One bar of the cage that keeps hands off a smoker's hot can. Heights from the ground, radii from the can's axis.

- Can: radius 51 mm, up to 200 °C. A bead begins 155.5 mm up and stands 2 mm proud at 161 mm. The bottom rim's underside is at 2.5 mm and touches down near radius 50 mm.
- Hoops: four rings of 2.2 mm steel wire, centre radius 58.45 mm, at 27.5, 46, 111 and 129.5 mm. They join this part on its inner side, sinking in 0.3 mm.
- Keep 5 mm of air to the can between the end fixings.
- The can stands in the cage, which must not ride up on it; a separate tie behind the can stops the cage from dropping. The can weighs 12 N loaded, which two bars may have to carry alone.
- Outdoors. Eight a smoker: 800,000 a year.

At 800,000 a year a plain bent wire is hard to beat: no scrap and one machine. I use S355 steel, zinc plated after the cage is welded so that the welds are covered too.

The wire is 2.5 mm, and its centre runs at radius 60.5 mm, where the hoops meet it. That leaves 8.2 mm of air to the can.

- **Foot:** it turns in under the rim to radius 45.7 mm, about 4 mm past the contact. The wire's thickness sets the rim's 2.5 mm height. With 12 N on two feet the stress is 6 x 10.5 / 1.53 = 41 MPa, far below yield.
- **Top:** above the last hoop, at 131 mm, it leans in 19°. The tip ends just below the bead and overlaps it by about 1.3 mm, so it backs up the foot in stopping the cage from riding up.

The part in FreeCAD (millimetres):

```python
"""Upright."""

from math import cos, radians, sin
import FreeCAD as App
import Part
from FreeCAD import Vector

WIRE = 2.5
GUARD_R = 60.5  # to the middle of the uprights
FOOT, FOOT_R = 11, 3.75
KNEE_Z, KNEE_R, LEAN, TIP = 131, 6, 19, 22.5

foot_start = Vector(-GUARD_R + FOOT + FOOT_R, 0, WIRE / 2)
lean = radians(LEAN)

foot_end = foot_start + Vector(-FOOT, 0, 0)
foot_mid = foot_end + Vector(-FOOT_R * sin(radians(45)), 0, FOOT_R * (1 - cos(radians(45))))
upright_start = foot_end + Vector(-FOOT_R, 0, FOOT_R)
knee_start = Vector(-GUARD_R, 0, KNEE_Z)
knee_mid = knee_start + Vector(KNEE_R * (1 - cos(lean / 2)), 0, KNEE_R * sin(lean / 2))
knee_end = knee_start + Vector(KNEE_R * (1 - cos(lean)), 0, KNEE_R * sin(lean))
tip = knee_end + Vector(TIP * sin(lean), 0, TIP * cos(lean))

path = Part.Wire([
    Part.LineSegment(foot_start, foot_end).toShape(),
    Part.Arc(foot_end, foot_mid, upright_start).toShape(),
    Part.LineSegment(upright_start, knee_start).toShape(),
    Part.Arc(knee_start, knee_mid, knee_end).toShape(),
    Part.LineSegment(knee_end, tip).toShape(),
])

profile = Part.Wire([Part.Circle(foot_start, Vector(1, 0, 0), WIRE / 2).toShape()])
result = path.makePipeShell([profile], True, False)
Part.show(result)
```
